Two of these hold a 14.5 kg battery down in the box of a machinery skate. Users take the battery out from above with a hex key. Datum: floor at the skate's centre, y rearward, z up, in mm.

- The battery spans y −405 to −235 and z 22 to 128.
- The box's rear wall, y −229 to −227, has a slot for each one, 26 wide, from z 127 to 130.
- The box's floor is at z 20, with one M5 thread for each at y −420.
- The lid's underside is at z 137.5.
- Other parts leave 30 mm of width on the floor.
- Load: 3 g upward on the battery when the skate is dropped or tipped, so 215 N on each.
- It may get damp. 400 a year.

One screw per strap is all that the user should have to undo. The rear end is therefore a plain tongue, which goes into the wall's slot and shows 2 mm behind it. The strap then lies along the battery's top, drops down its front and ends in a foot on the floor, with a 5.5 hole for the screw.

It is 2 mm stainless 304, 25 wide, laser-cut with two bends. Over the battery it reaches z 130, so 7.5 remains under the lid. The front leg stands 2 mm off the battery, which keeps the bend's inside radius of 2 clear of the case's top edge.

The foot is the weak place. Half of 215 N pulls up on the leg, 12 mm from the screw. Across the hole 19.5 mm of width remain: 107 × 12 / (19.5 × 2² / 6) = 99 MPa, well within the steel's strength.

The model, in OpenSCAD:

```openscad
// Battery strap.
// Its tongue lies in a slot of the box's rear wall, and one screw draws its foot down.
// y and z are the skate's; x = 0 is the strap's own middle.

$fn = 96;
eps = 0.01;

CLEAR_5 = 5.5;
SHEET = 2;
BEND_R = 2;
BOX_REAR = -227;
FLOOR_Z = 18;
FLOOR_TOP = FLOOR_Z + SHEET;
PACK_Y = [-405, -235];
PACK_Z = [22, 128];
STRAP_W = 25;
STRAP_SCREW_Y = -420;
STRAP_TIP = 2;

tip = BOX_REAR + STRAP_TIP;
foot = STRAP_SCREW_Y - 8;
outer_r = BEND_R + SHEET;

// Centres of the two bends, in y and z
top_bend = [PACK_Y[0], PACK_Z[1] - BEND_R];
foot_bend = [PACK_Y[0] - SHEET - 2 * BEND_R, FLOOR_TOP + outer_r];

function arc(centre, r, from, to, steps = $fn / 4) =
    [for (i = [0 : steps])
        let (a = from + (to - from) * i / steps)
        centre + r * [cos(a), sin(a)]];

// The section of the bent sheet, with an inside radius at each bend.
module bent_section() {
    polygon(concat(
        [[tip, PACK_Z[1] + SHEET]],
        arc(top_bend, outer_r, 90, 180),
        arc(foot_bend, BEND_R, 0, -90),
        [[foot, FLOOR_TOP + SHEET], [foot, FLOOR_TOP]],
        arc(foot_bend, outer_r, -90, 0),
        arc(top_bend, BEND_R, 180, 90),
        [[tip, PACK_Z[1]]]
    ));
}

module battery_strap() {
    difference() {
        rotate([90, 0, 90])
            linear_extrude(STRAP_W, center = true)
                bent_section();
        translate([0, STRAP_SCREW_Y, FLOOR_TOP - eps])
            cylinder(d = CLEAR_5, h = SHEET + 2 * eps);
    }
}

battery_strap();
```
